This part joins a drive wheel to its shaft on a 180 kg cleaning robot. Six hundred are needed a year. Distances run outward from the shaft's shoulder.

- Shaft: 17.97 mm in diameter and 41.5 mm long beyond a 20 mm shoulder. A 6 × 6 × 32 mm round-ended key sits at 21 mm and stands 2.5 mm proud. The shaft's end has an M8 thread for a screw and a 24 mm washer.
- Wheel: an aluminium rim whose 6 mm web has its inner face at 20 mm. It has a 36 mm bore and four holes for M6 × 16 screws on a 54 mm circle, driven from outside.
- Room: inboard of the web the rim is open to 84 mm. A fixed housing, 52 mm across, ends 1 mm inboard of the shoulder.
- Loads: 22 N m peak in both directions, and up to 883 N on the wheel.
- The wheel must come off without disturbing the shaft. Floors are wet.

The wheel has to come off alone, so the hub stays clamped on the shaft and offers the rim a flange and a spigot. I turn it from C45, broach the keyway and powder coat it, with the bore, keyway, spigot, threads, both ends and the flange's outer face masked. Even 0.06 mm of powder would bring the spigot to 36.07 mm and the bore to 17.88 mm, and neither would go together. The bare steel is greased at assembly against the wet, all but the threads and the flange's outer face: the wheel screws go in with thread lock, which needs clean threads, and the face drives the rim by friction.

Its length is 42 mm, 0.5 mm more than the shaft, so the end washer clamps the hub and not the shaft. The 22 N m peak puts about 2,440 N on the key. Over its 26 mm of straight flank, 2.5 mm high, that is 38 MPa. The 36 mm barrel leaves 6.2 mm of metal over the keyway.

The flange is 68 mm across and 9 mm thick, with four M6 threads cut right through. It leaves 4 mm outside each hole and fits easily inside the rim. Beyond it, a 35.95 mm spigot centres the rim, so the screws clamp the wheel and don't have to locate it.

CAD program (FreeCAD, mm):

```python
"""Wheel hub."""

import math
import FreeCAD as App
import Part
from FreeCAD import Vector


def sin(degrees):
    return math.sin(math.radians(degrees))


def cos(degrees):
    return math.cos(math.radians(degrees))


def circle(d, count, first=45, about=(0, 0)):
    """Places on a bolt circle."""
    return [(about[0] + d / 2 * cos(first + k * 360 / count), about[1] + d / 2 * sin(first + k * 360 / count)) for k in range(count)]


WEB_Y = 159
WHEEL_BOLTS = circle(54, 4, 0)
HUB_Y, HUB_BORE, HUB_LENGTH, HUB_PILOT = 139, 18, 42, 36
KEY = 6


def turn(profile):
    """Revolves corners (diameter, z) about z."""
    points = [Vector(d / 2, 0, z) for d, z in profile]
    face = Part.Face(Part.makePolygon(points + points[:1]))
    return face.revolve(Vector(0, 0, 0), Vector(0, 0, 1), 360)


HUB_FACE = WEB_Y - HUB_Y
WHEEL_HUB = [(HUB_BORE + 0.6, 0), (HUB_PILOT, 0), (HUB_PILOT, HUB_FACE - 9), (68, HUB_FACE - 9), (68, HUB_FACE), (HUB_PILOT - 0.05, HUB_FACE),
             (HUB_PILOT - 0.05, HUB_LENGTH - 0.4), (HUB_PILOT - 0.85, HUB_LENGTH), (HUB_BORE, HUB_LENGTH), (HUB_BORE, 0.3)]
HUB_KEYWAY = HUB_BORE / 2 + 2.8

hub = turn(WHEEL_HUB)
keyway = Part.makeBox(HUB_KEYWAY, KEY, HUB_LENGTH + 2, Vector(0, -KEY / 2, -1))
bolts = [Part.makeCylinder(6 / 2, HUB_LENGTH + 2, Vector(x, y, -1)) for x, y in WHEEL_BOLTS]

result = hub.cut([keyway] + bolts).removeSplitter()
Part.show(result)
```
